Under the soft bed of a drone landing pad lies a floor that closes the tray from below. It fits between four rails, 1,100 mm apart inside, and corner plates that cut each diagonal 755.5 mm from the centre. It rests on four ribs, 38 mm wide, whose centrelines run 120 mm beside the centre like the sails of a windmill; the largest open bay is about 650 × 410 mm. Rails and ribs are aluminium, and the floor should brace them into one frame. From the centre, a 25 mm air pipe passes at (-75, 75) and a 25 mm relief valve at (0, 400). The bed weighs 12.6 kg, and landings press with up to 450 N, spread by the bed. The whole tray tilts, so each kilogram counts. One a product: 40 a year.

The floor works mostly as a shear panel and a lid, because ribs and rails do the carrying. That allows thin sheet: 1.9 mm of 5052 weighs about 6 kg, where 3 mm would weigh nearly 10. It may dish a little between the ribs in a hard landing, which a loose bed can follow.

Laser cutting gives the outline and every hole in one operation. The sheet is 1,100 mm square, and each corner is cut off by 31.6 mm along both edges to meet its corner plate. Stitch welds to ribs and rails tie the frame together with less heat than full seams, which would buckle so thin a sheet.

The pipe and the valve get 27 mm holes, 1 mm clear all round. There are also four 8 mm holes near the corners.

The model, in build123d:

```python
"""Tray floor."""

import math
from build123d import *

CHEEK_T = 6.35
PAN_T = 1.9
ROOT2 = math.sqrt(2)
PORT_AT = (-75, 75)
PAD = 1100
PORT_D = 25
RELIEF_AT = (0, 400)
FORK_GAP = 32
FORK_OUT = FORK_GAP / 2 + CHEEK_T
CORNERS = [(1, -1), (1, 1), (-1, 1), (-1, -1)]


def holes(d, points):
    with Locations(*points):
        Circle(d / 2, mode=Mode.SUBTRACT)


with BuildPart() as part:
    with BuildSketch() as plan:
        Rectangle(PAD, PAD)
        chamfer(plan.vertices(), FORK_OUT * ROOT2)
        holes(PORT_D + 2, [PORT_AT, RELIEF_AT])
        holes(8, [(sx * (PAD / 2 - 60), sy * (PAD / 2 - 60)) for sx, sy in CORNERS])
    extrude(amount=PAN_T)

result = part.part
```
